- One crane hook lifts a whole underwater machine by this part. Design lift: 12 kN, straight up.
- Shackle: 3.25 t, with a 19 mm pin and a 27 mm jaw.
- It passes its load to the middle of a horizontal steel disc, 450 mm across and 12.7 mm thick. The disc may be cut to suit.
- Below the disc, the space is free within 160 mm of its centre, to a depth of 190 mm.
- The shackle stays on between lifts and rubs in sewage.
- If the joint to the disc cracks, the load must not drop.
- Yearly need: 40.

A lug welded on top of the disc would hang the machine from its welds alone. This one comes up through a slot and has a wider foot below, so the disc also rests on steel.

The neck is 100 mm wide and the foot 130 mm wide and 15 mm deep. Its two shoulders bear on about 550 mm², so 12 kN gives 22 MPa even with every weld cracked.

The shackle would wear through paint, so the plate is 316 stainless. At 19 mm it fits the 27 mm jaw with 8 mm to spare. The 50 mm hole lies 60 mm above the disc and takes the 19 mm pin easily. The rounded head leaves 25 mm of metal around it: 12,000 / (2 × 25 × 19) = 13 MPa.

The whole outline is one laser cut, with no bend.

CAD program (CadQuery, mm):

```python
"""Lifting eye. Its y counts from the top of the disc."""

import cadquery as cq

PLATE_13 = 12.7
PLATE_19 = 19.05
LIFT_EYE_W = 100
LIFT_EYE_HOLE = 50
LIFT_EYE_Z = 60
LIFT_FOOT_W, LIFT_FOOT_H = 130, 15  # the eye comes up through a slot, so that the disc lies on its foot as well as hanging in its welds

foot = (
    cq.Workplane("XY")
    .center(0, -PLATE_13 - LIFT_FOOT_H / 2)
    .rect(LIFT_FOOT_W, LIFT_FOOT_H)
    .extrude(PLATE_19)
    .edges("|Z and <Y")
    .fillet(4)
)

eye = (
    cq.Workplane("XY")
    .moveTo(-LIFT_EYE_W / 2, -PLATE_13)
    .lineTo(LIFT_EYE_W / 2, -PLATE_13)
    .lineTo(LIFT_EYE_W / 2, LIFT_EYE_Z)
    .threePointArc((0, LIFT_EYE_Z + LIFT_EYE_W / 2), (-LIFT_EYE_W / 2, LIFT_EYE_Z))
    .close()
    .moveTo(0, LIFT_EYE_Z)
    .circle(LIFT_EYE_HOLE / 2)
    .extrude(PLATE_19)
)

result = foot.union(eye)
```
